On a riveting gun, each rivet drops from a fixed feed bar into a short track that leads it to the nose. This piece covers the track and catches the rivet. Origin: the nose's axis, at the shoulder above its tube; z is up.

1. Nose tube: 15.96 mm across, below the shoulder, which rests on this piece.
2. Track block: its top is at z = -5, with an open channel 7.4 wide. The channel starts at (-61, -23.5), bends at (-18, 0) and enters the nose. Two M3 screws come up through it at (-13, ±9), reaching z = 0.
3. Feed bar: 8 mm square passage, ending at z = 0.1 above (-61, -23.5). The piece docks under it after every stroke, a few tenths out of line.
4. The press's ram, 29 mm radius, comes down to z = 0.8.
5. Rivets are 7.1 mm across, 5.3 long, blown by 6 bar air, and must stay upright.
6. 300 a year.

The ram leaves 0.8 mm above the nose's shoulder, so no screw heads may stand up there. The feed bar ends 0.1 mm above the far end, so the funnel can't be raised either. The piece is a flat plate, 5 mm thick, that fills the space between shoulder and track, and the screws come from below into M3 threads in it. Ten turns of thread are plenty.

Its underside roofs the channel, so a rivet can't tip or jump out on the way.

The catching hole is 7.4 mm, as wide as the track, and opens at the top with a 1.2 mm chamfer to 9.8 mm. The bar's passage is 8 mm square, and a rivet in its corner reaches 4.2 mm from the middle. The chamfer reaches 4.9 mm, so docking may be 0.7 mm out before a rivet meets an edge.

A 16 mm hole slides over the nose tube. The outline follows the channel: 16 mm either way round the nose, then an arm to the funnel that narrows from 19 mm to 16 mm at its end.

It is milled from flat stainless 303, which cuts cleanly and stays bright where rivets rub.

The part in build123d (millimetres):

```python
"""Rivet feeder. Roofs the track; its funnel docks under the feed bar. The nose's shoulder, z = 0 in the brief, is at z = 19 here."""

import math
from types import SimpleNamespace as Sizes
from build123d import *

def polar(radius, angle, centre=(0, 0)):
    return centre[0] + radius * math.cos(math.radians(angle)), centre[1] + radius * math.sin(math.radians(angle))


def swung(corners, angle, centre=(0, 0)):
    """Corners turned about the origin, and then moved to a centre."""
    return [(*polar(math.hypot(u, v), math.degrees(math.atan2(v, u)) + angle, centre), r) for u, v, r in corners]


O = (0, 0)
LEAD_IN = 0.5
NOSE = Sizes(tip=-48, tube=16, neck=19, body=30, flange=122, rim=35.6, top=126, bore=7.3, window=11, finger=2, pocket=21, floor=40)
FEED_BAR = Sizes(at=(23.5, -61), side=12, wall=2, corner=2.5, low=19.1, top=340)
FEEDER = Sizes(half=16, low=-3, arm=6, step=-20, split=14)  # low, to clear the ram
FEED_TRACK = Sizes(wide=7.4, high=5.8, window=8.6, bend=-18, funnel=1.2)  # keeps a rivet of 7.1 x 5.3 upright
FEEDER_SCREWS = [(-13, -9), (-13, 9)]
CUT = Mode.SUBTRACT


def point(way, level, at=O):
    u, v = at[:2]
    return Vector({"x": (level, u, v), "y": (u, level, v), "z": (u, v, level)}[way[-1]])


def sign(way):
    return -1 if way[0] == "-" else 1


def on(way, level, at=O, spin=0):
    """The place whose z points that way."""
    return Plane(point(way, level, at), point(way, 0, (1, 0)), point(way, sign(way))).location * Rot(0, 0, spin)


def outline(corners):
    """A face through (point, radius) corners, each rounded by its radius."""
    edges, ends = [], []
    for k, (here, radius) in enumerate(corners):
        back, ahead = ((corners[(k + step) % len(corners)][0] - here).normalized() for step in (-1, 1))
        half = math.radians(back.get_angle(ahead)) / 2
        run = radius / math.tan(half) if radius else 0
        ends.append((here + back * run, here + (back + ahead).normalized() * (radius / math.sin(half) - radius) if radius else None, here + ahead * run))
    for (start, middle, end), following in zip(ends, ends[1:] + ends[:1]):
        if middle is not None:
            edges.append(Edge.make_three_point_arc(start, middle, end))
        if (following[0] - end).length > 1e-6:
            edges.append(Edge.make_line(end, following[0]))
    return Face(Wire(edges))


def sketch(way, level, corners):
    return outline([(point(way, level, c), c[2] if len(c) > 2 else 0) for c in corners])


def prism(way, corners, start, end, mode=Mode.ADD):
    """Extrudes an outline from one level to another."""
    return extrude(sketch(way, start, corners), abs(end - start), point(way, math.copysign(1, end - start)), mode=mode)


def turned(way, profile, at=O, mode=Mode.ADD):
    """Revolves a profile of (radius, level) corners about the axis through a place."""
    face = outline([(point(way, c[1], (at[0] + c[0], at[1])), c[2] if len(c) > 2 else 0) for c in profile])
    return revolve(face, Axis(point(way, 0, at), point(way, 1)), mode=mode)


def sink(way, level, places, profile):
    """Cuts a round hole of (radius, depth) corners at each place."""
    tool = turned("z", [(0, profile[0][1]), *profile], mode=Mode.PRIVATE).solid()
    add([on(way, level, at) * tool for at in places], mode=CUT)


def bore(way, level, d, depth, places=(O,), lead=LEAD_IN):
    """A flat-bottomed seat with a lead-in."""
    mouth = [(d / 2 + lead, 0), (d / 2, lead)] if lead else [(d / 2, 0)]
    sink(way, level, places, [*mouth, (d / 2, depth), (0, depth)])


def through(way, level, places, d, depth):
    """Plain holes, or threads that run right through."""
    bore(way, level, d, depth, places, lead=0)


FEED_CHUTE = (FEED_BAR.at[1], -FEED_BAR.at[0])
TRACK_LEG = math.dist(FEED_CHUTE, (FEED_TRACK.bend, 0))


def on_track_leg(corners):
    return swung(corners, math.degrees(math.atan2(FEED_CHUTE[1], FEED_CHUTE[0] - FEED_TRACK.bend)), (FEED_TRACK.bend, 0))


def feeder_outline():
    half = FEEDER.half
    return [(half, -half, 2), (half, half, 2), (-half, half, 6), *on_track_leg([(TRACK_LEG + 8, -8, 7), (TRACK_LEG + 8, 8, 7)]), (-30, -half, 8)]


f, thick = FEEDER, NOSE.neck - FEEDER.split
with BuildPart() as feeder:
    prism("z", feeder_outline(), f.split, NOSE.neck)
    through("z", f.split, [O], NOSE.tube, thick)
    through("z", f.split, FEEDER_SCREWS, 3, thick)
    bore("-z", NOSE.neck, FEED_TRACK.wide, thick, [FEED_CHUTE], lead=FEED_TRACK.funnel)

result = feeder.part
```
